On our parts washer the brush hose arches over the inside of the open lid. Something has to hold it there, and that is your part.

The hose is soft PVC, 12 mm outside with a 2 mm wall. On the upright lid it crosses the holding point at 38 degrees to the horizontal. The lid is 0.8 mm steel sheet, flat for 60 mm around that point, and is coated after everything is welded on.

The user lifts the hose out upwards, with one hand and no tools, each time the brush has to reach the whole basin, and presses it back afterwards. It must stay put by itself while the lid swings through 92 degrees to lie flat, inside face down. The hose full of cleaner weighs little more than 1 N. Its surface must not be cut or scraped. Quantity: 3,000 a year.

A J-shaped hook that opens upwards lets gravity seat the hose while the lid is open. With the lid shut that no longer helps, so the hook also grips: its gap is 11.6 mm for a 12 mm hose, a squeeze a hand easily overcomes.

The strip is 12 mm wide and the hose crosses it at a slant. At the strip's edges the hose therefore reaches 6 x tan 38° + 6 / cos 38° = 12.3 mm below the hook's centre, and the hook's bottom lies at 12.4 mm. The front leg runs 7 mm above the centre, which covers the slanting line of contact across the full width. Beyond it a lip flares at 30 degrees and opens the mouth to 14 mm, to lead the hose in.

The foot extends 18 mm past the lip, where a spot-welding electrode reaches it straight on.

It is 1.2 mm DC01, laser cut and bent, because it must weld to the steel lid. Tumbling and powder coat leave no sharp edge against the hose.

The part in CadQuery (millimetres):

```python
"""Hose hanger, bent from a strip 12 x 1.2: z = 0 is the lid, the hose lies at y = 0 and goes in from +y."""

from math import cos, radians, sin, tan
import cadquery as cq

STRAP_T = 1.2
STRAP_W = 12
HANGER_FOOT, HANGER_DROP, HANGER_LEG, HANGER_LIP, HANGER_FLARE = 30, 13, 7, 5, 30
HANGER_GAP = 11.6  # the hanger nips the hose, which a hand draws out with the brush

foot, leg = STRAP_T / 2, HANGER_GAP + 1.5 * STRAP_T
lip = (HANGER_LEG + HANGER_LIP * cos(radians(HANGER_FLARE)), leg + HANGER_LIP * sin(radians(HANGER_FLARE)))

# half the sheet, square to the lip, and the shift of the corners where the lip flares
half = STRAP_T / 2
dy, dz = half * sin(radians(HANGER_FLARE)), half * cos(radians(HANGER_FLARE))
shift = half * tan(radians(HANGER_FLARE / 2))

# (y, z) corners of the bends
outside = [
    (-HANGER_DROP - half, foot - half),
    (-HANGER_DROP - half, leg + half),
    (HANGER_LEG + shift, leg - half),
]
inside = [
    (-HANGER_DROP + half, foot + half),
    (-HANGER_DROP + half, leg - half),
    (HANGER_LEG - shift, leg + half),
]

result = (
    cq.Workplane("YZ")
    .workplane(offset=-STRAP_W / 2)
    .polyline([
        (HANGER_FOOT, foot - half),
        outside[0],
        outside[1],
        inside[2],
        (lip[0] - dy, lip[1] + dz),
        (lip[0] + dy, lip[1] - dz),
        outside[2],
        inside[1],
        inside[0],
        (HANGER_FOOT, foot + half),
    ])
    .close()
    .extrude(STRAP_W)
)

# inside radius STRAP_T
for corners, radius in ((inside, STRAP_T), (outside, 2 * STRAP_T)):
    for y, z in corners:
        result = result.edges(cq.selectors.NearestToPointSelector((0, y, z))).fillet(radius)
```
